We need the part that holds eight spring contacts in front of a circuit board while their tails are soldered, and keeps them in line afterwards. The datum is the centre of the board's front face.

The contacts stand at 1.02 mm pitch from x -3.57 to 3.57, alternately at z +1.15 (the first) and z -2.46. Each is 0.38 mm strip, 1.4 wide at its root. A barb 1.6 wide sits 1.4 mm in front of the board, and the strip narrows to 1.1 at the board. In use, a plug lifts each contact with up to 1.8 N, 11.1 mm in front of the board.

The board is 1.6 mm thick and can be drilled to locate your part; its rear face is soldered at about 260 °C. Other pins stick out of its front at z ±6.1. The housing leaves 11.1 mm of width and will put rests against the front face and top edge wherever you need them. V-0 plastic. Quantity: 2,000,000 a year.

Solder heat travels up the tails into this part, so it is glass-filled PBT rather than polycarbonate. The glass also keeps it stiff under the contacts' leverage.

The shape is a plain plate, 10.8 x 10 x 2.2 mm. It clears the pins at z ±6.1 and is thick enough to bury the barbs. The eight slots go straight through. They are 1.4 mm wide, so each barb bites 0.1 mm a side, and 0.36 mm high, so they pinch the strip by 0.02 mm. Two staggered rows leave 0.64 mm of wall between slots; in a single row they would overlap. A 0.15 mm chamfer on the front edges leads the tails in.

Two 1 mm pegs locate the plate on the board. They are 1.2 mm long, so they stay below the soldered face. Both sit above the centre, so the plate cannot go on upside down.

The outline has 0.5° draft and the pegs 1°. The slots have none, so that they pinch the strip evenly; they are only 2.2 mm deep, and their cores should be polished lengthwise to draw cleanly. With no undercuts, it moulds between two plain halves.

The part in CadQuery (millimetres):

```python
"""Contact carrier. Origin: the middle of the face that lies on the board."""

from math import radians, tan
import cadquery as cq

DRAFT = 0.5
PLAY = 0.1  # a side, between mouldings
WAYS, PITCH = 8, 1.02
CARRIER_Y = 15.8
SEAT_Y = 18
MIDDLE_W = 11
AXIS_Z = 9.15
STRIP_T = 0.38
ROOT_W = 1.4
CROWN_Y = 6.8
CROWN_Z = 9.45
KNEE_Y = 9.4
BACK_ANGLE = 18
EVEN_DROP = 3.6  # the even ways step down, which reverses the plug's crosstalk close behind its blades
CARRIER_W, CARRIER_H, SLOT_PINCH, SLOT_LEAD, PEG_D, PEG_L = MIDDLE_W - 2 * PLAY, 10, 0.02, 0.15, 1, 1.2
PEG_AT = [(-3.6, 3.4), (3.6, 3.4)]
BOARD_R = 0.5
CONTACT_X = [(way - (WAYS - 1) / 2) * PITCH for way in range(WAYS)]  # ways 1 to 8
KNEE_Z = CROWN_Z + (KNEE_Y - CROWN_Y) * tan(radians(BACK_ANGLE))
TAIL_AT = [(x, KNEE_Z - EVEN_DROP * (way % 2) - AXIS_Z) for way, x in enumerate(CONTACT_X)]

thickness = SEAT_Y - CARRIER_Y
outline = cq.Sketch().rect(CARRIER_W, CARRIER_H).vertices().fillet(BOARD_R)
carrier = cq.Workplane("XZ").placeSketch(outline).extrude(thickness, taper=DRAFT)

pegs = (
    cq.Workplane("ZX")
    .pushPoints([(z, x) for x, z in PEG_AT])
    .circle(PEG_D / 2)
    .extrude(PEG_L, taper=2 * DRAFT)
)
carrier = carrier.union(pegs)

# Slots that the contacts are pressed into, tail first
slots = (
    cq.Workplane("XZ")
    .pushPoints(TAIL_AT)
    .rect(ROOT_W, STRIP_T - SLOT_PINCH)
    .extrude(thickness + 1, both=True)
)
carrier = carrier.cut(slots)
carrier = carrier.faces("<Y").edges("|X and (not (<Z or >Z))").chamfer(SLOT_LEAD)

result = carrier
```
